Ten a year: the front of a small box that sets the strength of a 230 V vibratory feeder. It carries every device, so that the whole controller comes out in one piece.

Positions are from the panel's middle.
- Box: open front 116 x 186 mm, corners of 7 mm radius, threaded bosses M4 at x ±50, y ±85.
- Control knob 32 mm across, on a 10 mm bush.
- Rocker switch: cut-out 28.5 x 22 mm, frame 31 x 25 mm, snaps into a panel up to 3 mm thick.
- Fuse holder and two cable glands, each M12. Cables come from below.
- Socket: body 41 mm, flange 50 mm square with holes on a 38 mm square. Plugs are pulled by hand.
- Circuit board 84 x 102 mm, hung behind on four M3 pillars spaced 72 x 90 mm.
- Any metal that can be touched must be earthed.

The panel takes plug forces and must stay flat, so it is metal: 3 mm 5052 aluminium, the most that the rocker's tabs accept. Laser cutting makes the odd-shaped openings without tooling, and the holes are drilled afterwards.

The layout follows the hand and the cables. The knob is at the top, 62 mm above the middle. Rocker and fuse sit side by side below it. The socket is at y -36, and the two glands are in the bottom corners at y -74, where the cables arrive. The narrowest metal is between the socket's opening and its screw holes, with 4 mm.

The socket's opening is 42 mm, and its four screws go into M3 threads in the panel itself. The board's pillars use 3.4 mm holes at x ±36, outside the socket's flange.

The strip between the glands stays free of holes, which leaves room behind for a welded earth stud.

The model, in build123d:

```python
"""Controller panel."""

from build123d import *

LEFT, RIGHT = -1, 1
SIDES = (LEFT, RIGHT)
CLEAR = {3: 3.4, 4: 4.5, 5: 5.5, 6: 6.6, 8: 9, 10: 11}
BOX_W = 116
BOX_H = 186
PANEL_T = 3
PANEL_SCREWS = [(x, y) for x in (-50, 50) for y in (-85, 85)]
KNOB_AT, ROCKER_AT, FUSE_AT, SOCKET_AT, GLAND_AT, SOCKET_SCREW = (0, 62), (26, 16), (-23, 14), (0, -36), (32, -74), 19
BOARD_POSTS = [(x, y) for x in (-36, 36) for y in (-42, 48)]
X = Vector(1, 0, 0)
Z = Vector(0, 0, 1)
DOWN = (Align.CENTER, Align.CENTER, Align.MAX)


def seat(at, way=Z):
    """A place on a face, with z along its outward normal."""
    way = Vector(way)
    return Location(Plane(Vector(at), x_dir=X if abs(way.X) < 1e-9 else way.cross(Z).normalized(), z_dir=way))


def block(x, y, z, r=0, axis=Axis.Z, mode=Mode.ADD):
    """A box between the limits given, with its edges along one axis rounded."""
    box = Solid.make_box(x[1] - x[0], y[1] - y[0], z[1] - z[0], Plane((x[0], y[0], z[0])))
    add(box.fillet(r, box.edges().filter_by(axis)) if r else box, mode=mode)


def across(width, middle=0):
    return (middle - width / 2, middle + width / 2)


def holes(d, depth, points, way=Z):
    with Locations(*[seat(p, way) for p in points]):
        Cylinder(d / 2, depth, align=DOWN, mode=Mode.SUBTRACT)


def socket_screws(z):
    return [(SOCKET_AT[0] + side * SOCKET_SCREW, SOCKET_AT[1] + way * SOCKET_SCREW, z) for side in SIDES for way in SIDES]


def glands(z):
    return [(side * GLAND_AT[0], GLAND_AT[1], z) for side in SIDES]


with BuildPart() as panel:
    block(across(BOX_W), across(BOX_H), (0, PANEL_T), 7)
    holes(CLEAR[4], PANEL_T, [(*p, PANEL_T) for p in PANEL_SCREWS])
    holes(CLEAR[3], PANEL_T, [(*p, PANEL_T) for p in BOARD_POSTS])
    holes(10.2, PANEL_T, [(*KNOB_AT, PANEL_T)])
    holes(12.3, PANEL_T, [(*FUSE_AT, PANEL_T), *glands(PANEL_T)])
    holes(42, PANEL_T, [(*SOCKET_AT, PANEL_T)])
    holes(3, PANEL_T, socket_screws(PANEL_T))
    block(across(28.5, ROCKER_AT[0]), across(22, ROCKER_AT[1]), (0, PANEL_T), mode=Mode.SUBTRACT)

result = panel.part
```
